A turntable's spindle runs in two deep-groove bearings, 25 × 47 × 12. A nut at the spindle's lower end pulls both inner rings against a shoulder with up to 10 kN. I need the part between the two rings, 40 a year.

The spindle's seats measure 25.01, and the part has to slide over the lower one. The inner rings are 32 across on the outside. The housing around them has a bore of 42, and its two shoulders for the outer rings are 31.95 apart.

The nut's force must not reach the balls: the outer rings should keep a few hundredths of a millimetre of end play. The part turns with the spindle, slowly, in a dry hall, and stays in place for the life of the machine.

The length does the work here. At 32.00 the part is 0.05 longer than the distance between the housing's shoulders. The inner rings clamp solidly while the outer rings keep that 0.05 as end play.

It is a plain sleeve with a bore of 25.2, which slides over the 25.01 seat, and an outside of 31. That stays within the inner rings' 32, so it touches neither seals nor outer rings, and it clears the housing by 5.5 all round.

Chamfers of 0.5 in the bore ease it on and leave a contact face from 26.2 to 31. There, 10 kN on 216 mm² gives 46 MPa, low for C45. The sleeve shortens by only 0.006, so the play survives tightening.

I turn it from tube and face it to length in a collet, which keeps both ends parallel. Blackening protects it and adds almost no thickness.

The model, in FreeCAD:

```python
"""Bearing spacer. The nut clamps both inner rings through it, and none of that force reaches the balls."""

import FreeCAD as App
import Part
from FreeCAD import Vector

LARGE_BEARING = (25, 32, 47, 12)
HOUSING_L = 56
SPACER = (25.2, 31, HOUSING_L - 2 * LARGE_BEARING[3])

C = 0.5

bore, d, length = SPACER
p = Part.makeCylinder(d / 2, length).cut(Part.makeCylinder(bore / 2, length + 2, Vector(0, 0, -1)))

bore_edges = [e for e in p.Edges if isinstance(e.Curve, Part.Circle) and abs(e.Curve.Radius - bore / 2) < 1e-4]
p = p.makeChamfer(C, bore_edges)

result = p
Part.show(result)
```
